The fixed half of a drone arm's folding joint. The arm folds down for transport, and lift holds it open. Datum: on the arm tube's axis, above the hinge pin; x outward, z up, in mm.

- Frame seat at x -68: four M8 screws at y ±25, z 10 and y ±10, z -48; two 6 mm dowels at y ±26, z -50.
- A 10 mm hinge pin lies along y at x 0, z -25. The arm's tongue on it is 52 wide over its bushes.
- The open arm stops at x -12, above the pin. Folded by 70°, its heel stops at x -6, below z -38.5.
- A latch lever turns on a 6 mm pin at x 11, z 36; its cheeks are 14.4 apart. Shut, it draws the arm on to its stop with 850 N, and pulls the pin outward as hard.
- Power leads need a 25 mm way along the axis.
- Lift: 550 N at x 692.
- Spray and detergent; 1,200 a year.

Lift gives 550 N x 692 mm = 380 N m about the hinge pin, and the latch adds 850 N x 61 mm = 52 N m. The stop face takes both some 45 mm higher, so it carries about 9.6 kN, and the hinge pin 850 N less, about 8.8 kN. This calls for 7075-T6, milled from a block and anodised.

A fork 52.2 mm wide takes the tongue with 0.2 mm of play. In a 68 mm wide body it leaves cheeks of 7.9 mm, where the pin bears with about 55 MPa. Both pin holes are reamed in line in one set-up.

The fork's floor is the open stop, and a step of 6 mm below it is the folded stop, so neither needs an added piece. Pockets 48 mm deep from the frame side take out weight and leave 8 mm behind the stop face. The leads pass through them and a 25 mm bore with a 1 mm chamfer at its mouth. Spray and detergent that enter by this bore would stand 27 mm deep in closed pockets, so a 5 mm hole at x -42, y 0 drains them through the underside.

A lug 14 mm wide on top carries the lever.

The model, in build123d:

```python
"""Arm root."""

import math
from build123d import *

LEAD_IN = 0.5
ROOT_BACK, ROOT_W, ROOT_TOP, ROOT_BACK_TOP, ROOT_BOTTOM, ROOT_CHIN, ROOT_HEEL = -68, 68, 27.5, 20, -58, -38, -25
PIN_Z, PIN_D, CHEEK_R, FORK_W = -25, 10, 14, 52.2
STOP_X = -12
FOLD_LEDGE_X = -6
FOLD_LEDGE_Z = -38.5
ROOT_SCREWS = [(-25, 10), (25, 10), (-10, -48), (10, -48)]
ROOT_DOWELS, ROOT_THREAD, CABLE_BORE = [(-26, -50), (26, -50)], 19, 25
ROOT_POCKETS, ROOT_POCKET_DEPTH = [(34, 55, -12.5), (56, 42, -19)], 48  # width, height, middle
DRAIN_X, DRAIN_D = -42, 5
GROOVES, GROOVE_W, GROOVE_DEPTH, GROOVE_ANGLE = [(-21, -13, 72), (-33, -12, 68), (-45, -9, 58)], 4, 1.5, 58
LATCH_Z, LUG_W, LUG_R, LUG_HEEL = 36, 14, 7, -40
LEVER_X = 11
LATCH_PIN_D = 6


def tangent(point, centre, radius, side):
    """Where a line from the point touches the circle; side 1 lies anticlockwise of the point."""
    way = Vector(point) - Vector(centre)
    return tuple(Vector(centre) + way.normalized().rotate(Axis.Z, side * math.degrees(math.acos(radius / way.length))) * radius)[:2]


def turned(profile):
    """A solid of revolution about Z from (radius, z) points."""
    with BuildPart() as part:
        with BuildSketch(Plane.XZ):
            Polygon(*profile, align=None)
        revolve(axis=Axis.Z)
    return part.part


def bored(d, depth, lead=0.0, point=False):
    """The room of a hole that goes down from z = 0, with a lead-in chamfer or a drill's point."""
    r = d / 2
    mouth = [(0, 0), (r + lead, 0), (r, -lead)] if lead else [(0, 0), (r, 0)]
    return turned([*mouth, (r, -depth), (0, -depth - (r * math.tan(math.radians(20)) if point else 0))])


def tapped(d, thread, pitch):
    """The room of a blind tapped hole: the thread at its major diameter, and the tap drill's run beyond it."""
    r, core, end = d / 2, round(d - pitch, 1) / 2, thread + 3 * pitch
    return turned([(0, 0), (r, 0), (r, -thread), (core, -thread), (core, -end), (0, -end - core * math.tan(math.radians(20)))])


X_OUT = Rot(0, 90, 0)
X_IN = Rot(0, -90, 0)

pin, lug = (0, PIN_Z), (LEVER_X, LATCH_Z)
chin, brow = (ROOT_CHIN, ROOT_BOTTOM), (4, ROOT_TOP)
with BuildPart() as part:
    with BuildSketch(Plane.XZ):
        Polygon((ROOT_BACK, ROOT_BOTTOM), chin, tangent(chin, pin, CHEEK_R, 1), pin, tangent(brow, pin, CHEEK_R, -1), brow, (ROOT_HEEL, ROOT_TOP), (ROOT_BACK, ROOT_BACK_TOP), align=None)
        with Locations(pin):
            Circle(CHEEK_R)
    extrude(amount=ROOT_W / 2, both=True)
    with BuildSketch(Plane.YZ.offset(STOP_X)) as fork:  # its floor stops the spread arm
        with Locations((0, FOLD_LEDGE_Z)):
            Rectangle(FORK_W, 100, align=(Align.CENTER, Align.MIN))
        fillet(fork.vertices().group_by(Axis.Y)[0], 4.2)
    extrude(amount=40, mode=Mode.SUBTRACT)
    with Locations((FOLD_LEDGE_X, 0, 0)):  # its ledge stops the folded arm
        Box(40, FORK_W, 140, align=(Align.MIN, Align.CENTER, Align.CENTER), mode=Mode.SUBTRACT)
    with BuildSketch(Plane.XZ):  # the lever's lug
        heel = (LUG_HEEL, ROOT_TOP - (ROOT_TOP - ROOT_BACK_TOP) * (ROOT_HEEL - LUG_HEEL) / (ROOT_HEEL - ROOT_BACK))
        Polygon(heel, (STOP_X, heel[1]), (STOP_X, LATCH_Z - LUG_R), (LEVER_X, LATCH_Z - LUG_R), lug, tangent(heel, lug, LUG_R, -1), align=None)
        with Locations(lug):
            Circle(LUG_R)
    extrude(amount=LUG_W / 2, both=True)
    with BuildSketch(Plane.YZ.offset(ROOT_BACK)):
        for w, h, z in ROOT_POCKETS:
            with Locations((0, z)):
                RectangleRounded(w, h, 6.5)
    extrude(amount=ROOT_POCKET_DEPTH, mode=Mode.SUBTRACT)
    with Locations(Pos(STOP_X, 0, 0) * X_OUT):
        add(bored(CABLE_BORE, 10, 1), mode=Mode.SUBTRACT)
    with Locations((DRAIN_X, 0)):  # drains the pockets through the underside
        add(bored(DRAIN_D, 1 - ROOT_BOTTOM), mode=Mode.SUBTRACT)
    with Locations([Pos(ROOT_BACK, y, z) * X_IN for y, z in ROOT_SCREWS]):
        add(tapped(8, ROOT_THREAD, 1.25), mode=Mode.SUBTRACT)
    with Locations([Pos(ROOT_BACK, y, z) * X_IN for y, z in ROOT_DOWELS]):
        add(bored(6.1, 10, LEAD_IN, True), mode=Mode.SUBTRACT)
    with BuildSketch(Plane.XZ):
        with Locations(pin):
            Circle(PIN_D / 2)
        with Locations(lug):
            Circle(LATCH_PIN_D / 2)
    extrude(amount=ROOT_W, both=True, mode=Mode.SUBTRACT)
    for side in (-1, 1):
        with BuildSketch(Plane.XZ.offset(side * ROOT_W / 2)):
            for x, z, length in GROOVES:
                with Locations((x, z)):
                    SlotOverall(length, GROOVE_W, rotation=GROOVE_ANGLE)
        extrude(amount=GROOVE_DEPTH, both=True, mode=Mode.SUBTRACT)

result = part.part
```
